Ring duct round the propeller of a survey boat's thruster; it also ties the thruster to the hull. z runs aft along the shaft from the motor mount's front face.

- Propeller: 76 mm diameter, blades between z 20 and 36, thrust up to 39 N, ahead or astern.
- Motor mount: four arms at 45° to the vertical, ends 7 mm wide, z 8 to 18, reaching radius 43.3; held by radial 2.9 mm tapping screws at z 13, driven from outside.
- Hull bracket: flat face 52 mm above the shaft, centred at z 34; four M4 screws from above on 20 mm across × 28 mm along, each through a 7 mm steel compression sleeve that ends flush with the face and bears on the insert below. Its keying recess is 32.6 × 40.6 mm.
- Tail piece: four 2.4 mm vanes in line with the arms, radius 41, from z 45.5 aft; four M3 screws from astern at radius 45.5, z 58. It comes off for service.
- Ground: the skeg ahead of the duct reaches 48.5 mm below the shaft. Ashore the boat rests on it and on the bows, nose down by 6°.
- Submerged, 0 to 45 °C.
- 20 a year.

A close, smooth throat matters most, since part of the thrust acts on the duct. The throat has a radius of 39 mm, 1 mm outside the blade tips, and stays straight from z 19 to 40, past both blade edges. Ahead of it a rounded lip guides water in; behind, it widens to 40.5 mm. The ring is 97 mm across and 54 mm long. Its foot is level with the skeg's, so it has no clearance from the ground while the boat is level, and about 7 mm once the bows are down.

A 32 × 40 mm pad on top fits the bracket's recess. Its M4 holes take headed brass inserts and stay blind, so the throat is unbroken there. Pockets open to the front receive the four arms with 0.2 mm of play a side, and the screw heads sink into the outer surface. Grooves open to the rear centre and clock the vanes. The M3 inserts sit in bosses that taper forward into the ring.

Pockets, grooves and faired bosses on a foil ring suit printing in PA12 at twenty a year.

The model, in CadQuery:

```python
"""Nozzle."""

import cadquery as cq

INSERT_L = {3: 4, 4: 6}  # heat-set inserts, in the holes of d + 1 that their maker asks for
HEADED_INSERT, INSERT_HEAD = (6, 8), (8, 1)  # M4, under the thrusters' compression sleeves: diameter and length of body and head
NOZZLE_R = 48.5
THROAT_R = 39
NOZZLE_Z0 = 4
NOZZLE_Z1 = 58
ARM_ANGLES = (45, 135, 225, 315)
ARM_R = 43.3
ARM_W = 7
ARM_Z = 13
ARM_SEAT = 46
TAIL_Z = 44.5
VANE_T = 2.4
VANE_R = 41
VANE_PLAY = 0.2
TAIL_SCREW_R = 45.5
TAIL_EAR_D = 9
MOUNT_R, MOUNT_Z, MOUNT_PAD, MOUNT_PITCH = 52, 34, (32, 40), (20, 28)

# foil section
lip, heel = (NOZZLE_R - 3.5, NOZZLE_Z0), (THROAT_R + 3.5, NOZZLE_Z1)
nozzle = (
    cq.Workplane("XZ")
    .moveTo(*lip)
    .spline([(NOZZLE_R, 9)], tangents=[(1, 0), (0, 1)], includeCurrent=True)
    .lineTo(NOZZLE_R, 20)
    .tangentArcPoint(heel, relative=False)
    .lineTo(THROAT_R + 1.5, NOZZLE_Z1)
    .lineTo(THROAT_R, 40)
    .lineTo(THROAT_R, 19)
    .spline([lip], tangents=[(0, -1), (1, 0)], includeCurrent=True)
    .close()
    .revolve(360, (0, 0, 0), (0, 1, 0))
)

# mounting pad
mount = cq.Workplane("YZ", origin=(MOUNT_R, 0, MOUNT_Z))
pad = mount.rect(*MOUNT_PAD).extrude(THROAT_R + 1.5 - MOUNT_R).edges("|X").fillet(5)
nozzle = (
    nozzle.union(pad)
    .copyWorkplane(cq.Workplane("YZ", origin=(MOUNT_R, 0, MOUNT_Z)))
    .rarray(*MOUNT_PITCH, 2, 2)
    .cboreHole(HEADED_INSERT[0], INSERT_HEAD[0] + 0.2, INSERT_HEAD[1], HEADED_INSERT[1] + 2)
)

# faired bosses for the tail cone's ears
boss = (
    cq.Workplane("XZ", origin=(TAIL_SCREW_R, 0, NOZZLE_Z1))
    .polyline([(0, -28), (1, -28), (TAIL_EAR_D / 2, -10), (TAIL_EAR_D / 2, 0), (0, 0)])
    .close()
    .revolve(360, (0, 0, 0), (0, 1, 0))
)
for a in ARM_ANGLES:
    nozzle = nozzle.union(boss.rotate((0, 0, 0), (0, 0, 1), a))
nozzle = (
    nozzle.copyWorkplane(cq.Workplane("XY", origin=(0, 0, NOZZLE_Z1)))
    .polarArray(TAIL_SCREW_R, 45, 360, 4)
    .hole(4, INSERT_L[3] + 2)
)

# grooves that centre and clock its vanes
groove = cq.Workplane("XY", origin=(VANE_R + VANE_PLAY - 10, 0, TAIL_Z)).box(
    10, VANE_T + 2 * VANE_PLAY, NOZZLE_Z1 - TAIL_Z, centered=(False, True, False)
)
# pockets of the arms
pocket = cq.Workplane("XY", origin=(ARM_R + 0.2 - 10, 0, ARM_Z + 5 - 20)).box(
    10, ARM_W + 0.4, 20, centered=(False, True, False)
)
screw = (
    cq.Workplane("YZ", origin=(ARM_SEAT, 0, ARM_Z))
    .circle(3.1)
    .extrude(4)
    .union(cq.Workplane("YZ", origin=(ARM_SEAT - 4, 0, ARM_Z)).circle(1.6).extrude(8))
)
for a in ARM_ANGLES:
    for tool in (groove, pocket, screw):
        nozzle = nozzle.cut(tool.rotate((0, 0, 0), (0, 0, 1), a))

result = nozzle
```
